This is the lowest structural piece of a delivery robot 1 m high and 75 kg loaded. Everything else stands on it, and the robot must be hard to push over.

Datum: robot's middle, y forward; heights from the floor.
- Underside at 27; the skirt around it allows 200 each side, y = -220 to 250.
- Drive wheels 165 × 45 at (±170, 48), axle 82.5 up, moving 15 up and down; hubs reach in to x = 144.5.
- Front wheels 100 × 38 at (±108, 192). Their blocks, at (±70, 192), take four M6 each, 18 × 44 apart. Each wheel brings up to 200 N.
- Casters swivel about (±108, -131), sweeping a radius of 75.
- M5 posts at (±172, -56), (±172, 156), (0, 205) and (±112, -38); M6 rods at (±120, 12) and (±120, 84).
- Battery, covers and trays take M4 screws from above: the battery at (±17, -150), the trays at (±83, -36) and (±67, 112), the covers at (±184, -84), (±25, -207), (±165, 190) and (0, 232).
- A loudspeaker lies on the plate at (0, 158) and sounds down through a 38 mm opening. Two M3 screws from below hold it, at x = ±31.
- Two drain hoses, 13 outside, pass down through the plate at (±120, 112).
- A drop sensor above the plate sees the floor through a 24 mm hole at (0, -188).
- Axle clamp screws at (±110 and ±130, 32 and 64) are tightened from below.
- 3,000 a year.

One flat steel plate does this job, laser-cut, drilled and tapped in a jig and powder coated.

Strength doesn't set the thickness. The tongue between the front wheels is 172 wide; with 400 N at 52 mm from its root it sees about 8 MPa. I choose 9.53 mm for weight near the floor, about 7.5 kg of it. Half the thickness would give away half of that. The thick plate also gives the M4 threads full depth without nuts underneath.

The openings follow the wheels. Those for the drive wheels begin at x = 142 and run from y = -32 to 128, which clears the tyre at full droop by about 3.5 mm. The front wheels get 44 mm slots open to the front, and the casters a 79 mm radius open to the outside. Holes of 11 mm let a driver reach the clamp screws.

The model, in CadQuery:

```python
"""Base plate. Its tongue carries the front wheels, and the speaker sounds through it. A driver reaches the axle clamps' screws from below.
x and y are the robot's; z = 0 is the plate's underside, 27 above the floor."""

import math
import cadquery as cq

HEAVIEST = 9.53
CLEAR = {3: 3.4, 4: 4.5, 5: 5.5, 6: 6.6}  # ISO 273 medium
REAR, FRONT = -1, 1
BASE_PLAN = (194, -216, 244, 120, 100)  # half width, back, front, rear and front corner radius
BASE_POSTS = [(x, y) for y in (-56, 156) for x in (-172, 172)] + [(0, 205)]
SKIRT_SCREWS = {REAR: [(-184, -84), (-25, -207), (25, -207), (184, -84)], FRONT: [(-165, 190), (0, 232), (165, 190)]}
TYRE_W = 45
AXLE_Y = 48
WHEEL_ROOM = (142, -32, 128)
SLIDE_X = 120
ROD_PITCH = 72
CLAMP_SCREWS = [(x, y) for y in (-16, 16) for x in (-10, 10)]
OMNI_AT = (108, 192)
OMNI_ROOM = (44, 103)
WHEEL_BLOCK = (31.75, 64, 31.75)
BLOCK_PITCH = (18, 44)
CASTER_AT = (108, -131)
CASTER_ROOM = 79
YOKE_POSTS = [(-112, -38), (112, -38)]
BATTERY_SCREWS = [(-17, -150), (17, -150)]
PILLARS = [(-83, -36), (83, -36), (-67, 112), (67, 112)]
REAR_DROP_AT = (0, -188)
SPEAKER_AT = (0, 158)
SPEAKER_PITCH = 62
SPEAKER_CONE = 38
DRAINS = [(-120, 112), (120, 112)]
HOSE = (13, 9)


def polar(radius, angle, origin=(0, 0)):
    return (origin[0] + radius * math.cos(math.radians(angle)), origin[1] + radius * math.sin(math.radians(angle)))


def corners(width, depth, centre=(0, 0)):
    return [(centre[0] + i * width / 2, centre[1] + j * depth / 2) for j in (-1, 1) for i in (-1, 1)]


def both_sides(*points):
    return [(s * x, y) for s in (-1, 1) for x, y in points]


def plate(half, back, front, rear_radius, front_radius):
    return (
        cq.Workplane("XY")
        .box(2 * half, front - back, HEAVIEST, centered=(True, False, False))
        .translate((0, back, 0))
        .edges("|Z and <Y")
        .fillet(rear_radius)
        .edges("|Z and >Y")
        .fillet(front_radius)
    )


def rounded_blocks(points, width, depth, radius):
    return cq.Workplane("XY").pushPoints(points).rect(width, depth).extrude(HEAVIEST).edges("|Z").fillet(radius)


CARRIER_BORES = corners(0, ROD_PITCH)[::2]
RODS = both_sides(*[(SLIDE_X, AXLE_Y + y) for _, y in CARRIER_BORES])
BLOCKS = both_sides((OMNI_AT[0] - (OMNI_ROOM[0] + WHEEL_BLOCK[0]) / 2, OMNI_AT[1]))
BLOCK_SCREWS = [at for block in BLOCKS for at in corners(*BLOCK_PITCH, block)]
SPEAKER_SCREWS = corners(SPEAKER_PITCH, 0, SPEAKER_AT)[:2]


def on_carrier(points):
    return [(SLIDE_X + x, AXLE_Y + y) for x, y in points]


inner, back, front = WHEEL_ROOM
base = (
    plate(*BASE_PLAN)
    .cut(rounded_blocks(both_sides((inner + TYRE_W, (back + front) / 2)), 2 * TYRE_W, front - back, 12))
    .cut(rounded_blocks(both_sides((OMNI_AT[0], OMNI_AT[1] + OMNI_ROOM[1] / 2)), OMNI_ROOM[0], 2 * OMNI_ROOM[1], 10))
)
for x, y in both_sides(CASTER_AT):
    outward = math.degrees(math.atan2(y, x))
    base = base.cut(
        cq.Workplane("XY")
        .center(*polar(40, outward, (x, y)))
        .slot2D(80 + 2 * CASTER_ROOM, 2 * CASTER_ROOM, outward)
        .extrude(HEAVIEST)
    )

result = (
    base.faces(">Z")
    .workplane(origin=(0, 0, HEAVIEST))
    .pushPoints(BASE_POSTS + YOKE_POSTS)
    .hole(CLEAR[5])
    .pushPoints(RODS + BLOCK_SCREWS)
    .hole(CLEAR[6])
    .pushPoints(SPEAKER_SCREWS)
    .hole(CLEAR[3])
    .pushPoints([SPEAKER_AT])
    .hole(SPEAKER_CONE)
    .pushPoints(DRAINS)
    .hole(HOSE[0] + 1)
    .pushPoints(both_sides(*on_carrier(CLAMP_SCREWS)))
    .hole(11)
    .pushPoints([REAR_DROP_AT])
    .hole(24)
    .pushPoints(BATTERY_SCREWS + PILLARS + SKIRT_SCREWS[REAR] + SKIRT_SCREWS[FRONT])
    .hole(4)
)
```
